Please design the plate that closes the rear of a reducer's rotor. Depths are from its joint with the carrier's three pillars, going backwards.

The pillars stand at 60, 180 and 300 degrees. They have M10 threads on radius 50, 12 degrees each side of those lines, for 25 mm cap screws that must reach 15 into the pillar, and 8 mm dowel holes on radii 38, 38 and 37.

Three crank bearings, 40 across, sit on radius 42 at 0, 120 and 240 degrees, from 0 to 13.25. Behind each come a 2 mm shim ring and a 1.75 circlip. Each bearing pushes sideways with up to 19 kN.

A main bearing's inner ring, bore 140, ends at depth 14, with a 2 mm spacer behind it. A pinion hub 34 across turns in the middle. The motor casting begins at depth 23.

Half the stop torque, 1,960 N m, crosses the joint. The crank axes must match the carrier's within 0.004. 3,000 a year, in grease.

The crank axes can't be held to 0.004 on two separate pieces, so the plate is finished as a pair with its carrier: screwed together, reamed through both for the dowels, and ground in one holding. Because one dowel stands 1 mm further in, the pair goes back together only as it was ground.

It is a ductile iron sand casting with its four large holes cast in, 21 thick. The seat for the main bearing is 140.02. Behind it a rim of 160 and 5 thick starts at depth 16 and backs the spacer.

The crank bores are 39.98, to grip the cups, each with a circlip groove. The central hole is 36, 1 mm clear of the pinion's hub all round. It leaves 4 mm of web to each crank bore, and 2.75 at the circlip groove.

The screw heads sit in counterbores 11 deep. That leaves 10 of iron under each head, so a 25 mm screw reaches 15 into the pillar.

The model, in FreeCAD:

```python
"""End plate. The joint with the pillars is at z = 22; depths run down from it, to the rear face at z = 1."""

from math import cos, radians, sin

import FreeCAD as App
import Part
from FreeCAD import Vector

CRANKS = 3
CRANK_R = 42
SECTOR = 360 / CRANKS
CRANK_ANGLES = [k * SECTOR for k in range(CRANKS)]
PILLAR_ANGLES = [a + SECTOR / 2 for a in CRANK_ANGLES]
EDGE = 0.5  # lead-in on bores, seats and outer edges
BIG_EDGE = 1
ROOT = 0.4  # radius at the foot of a turned shoulder
RING_Z0 = 23
MAIN_BORE = 140
MAIN_W = 15
MAIN_SEAT_D = MAIN_BORE + 0.02  # m5, pressed into the inner rings
MAIN_SPACER_T = 2
CARRIER_D = 160
DISC_ROOM = 1  # between the discs and each half of the carrier
PILLAR_Z = RING_Z0 - DISC_ROOM
CENTRE_HOLE = 36
PLATE_Z = 1
PLATE_SHOULDER_Z = RING_Z0 - MAIN_W - MAIN_SPACER_T
SCREW_R, SCREW_ANGLES, SCREW_SEAT_Z = 50, (-12, 12), 12
SCREW_HOLE = 11
SCREW_COUNTERBORE = 17.5
DOWEL_D = 8
DOWEL_RADII = (38, 38, 37)  # one stands further in, so that the pair goes together only as it was ground
TAPER_OD = 40
TAPER_T = 13.25
CUP_SEAT_D = TAPER_OD - 0.02  # N6, so that the cups don't shift when the torque reverses; circlip and cone hold them along the axis
BORE_CLIP_T, BORE_GROOVE_D, BORE_GROOVE_W = 1.75, 42.5, 1.85  # DIN 472, 40; 4 of land behind the groove, for the standard's 3.8
CRANK_SPACER_T = 2
CRANK_SPACER_Z = PILLAR_Z - TAPER_T - CRANK_SPACER_T
REAR_CLIP_Z = CRANK_SPACER_Z - BORE_CLIP_T


def polar(r, angle):
    return r * cos(radians(angle)), r * sin(radians(angle))


def clusters(r, angles):
    """The same places at each of the three pillars."""
    return [polar(r, middle + a) for middle in PILLAR_ANGLES for a in angles]


CRANK_PLACES = [polar(CRANK_R, a) for a in CRANK_ANGLES]
SCREW_PLACES = clusters(SCREW_R, SCREW_ANGLES)
DOWEL_PLACES = [polar(r, a) for r, a in zip(DOWEL_RADII, PILLAR_ANGLES)]


def section(corners):
    """Half section of a turned piece from (r, z) corners; a third number is a chamfer or, if negative, a radius.

    Corners with a third number are square.
    """
    points = [Vector(c[0], 0, c[1]) for c in corners]
    turns = []
    for i, (p, c) in enumerate(zip(points, corners)):
        if len(c) == 2:
            turns.append([p])
            continue
        size = abs(c[2])
        before = p + (points[i - 1] - p).normalize() * size
        after = p + (points[(i + 1) % len(points)] - p).normalize() * size
        if c[2] > 0:
            turns.append([before, after])
        else:
            centre = before + after - p
            turns.append([before, centre + (p - centre).normalize() * size, after])
    edges = []
    for i, turn in enumerate(turns):
        edges.append(Part.LineSegment(turns[i - 1][-1], turn[0]).toShape())
        if len(turn) == 2:
            edges.append(Part.LineSegment(*turn).toShape())
        elif len(turn) == 3:
            edges.append(Part.Arc(*turn).toShape())
    return Part.Face(Part.Wire(edges))


def crank_bore(z0, z1, groove_z):
    """The room for a tapered bearing's cup from z0 to z1, with its lead-ins and circlip groove."""
    r, groove = CUP_SEAT_D / 2, BORE_GROOVE_D / 2
    half = section([(0, z0), (r + EDGE, z0), (r, z0 + EDGE), (r, groove_z), (groove, groove_z), (groove, groove_z + BORE_GROOVE_W),
                    (r, groove_z + BORE_GROOVE_W), (r, z1 - EDGE), (r + EDGE, z1), (0, z1)])
    return half.revolve(Vector(0, 0, 0), Vector(0, 0, 1), 360)


plate = section([
    (CENTRE_HOLE / 2, PLATE_Z, BIG_EDGE), (CARRIER_D / 2, PLATE_Z, EDGE), (CARRIER_D / 2, PLATE_SHOULDER_Z),
    (MAIN_SEAT_D / 2, PLATE_SHOULDER_Z, -ROOT), (MAIN_SEAT_D / 2, PILLAR_Z, EDGE), (CENTRE_HOLE / 2, PILLAR_Z, EDGE),
]).revolve(Vector(0, 0, 0), Vector(0, 0, 1), 360)

bore = crank_bore(PLATE_Z, PILLAR_Z, REAR_CLIP_Z)
for x, y in CRANK_PLACES:
    plate = plate.cut(bore.translated(Vector(x, y, 0)))

for x, y in SCREW_PLACES:
    foot = Vector(x, y, PLATE_Z)
    plate = plate.cut(Part.makeCylinder(SCREW_HOLE / 2, PILLAR_Z - PLATE_Z, foot))
    plate = plate.cut(Part.makeCylinder(SCREW_COUNTERBORE / 2, SCREW_SEAT_Z - PLATE_Z, foot))

for x, y in DOWEL_PLACES:
    foot = Vector(x, y, PLATE_Z)
    plate = plate.cut(Part.makeCylinder(DOWEL_D / 2, PILLAR_Z - PLATE_Z, foot))
    plate = plate.cut(Part.makeCone(DOWEL_D / 2 + EDGE, DOWEL_D / 2, EDGE, foot))

result = plate
Part.show(result)
```
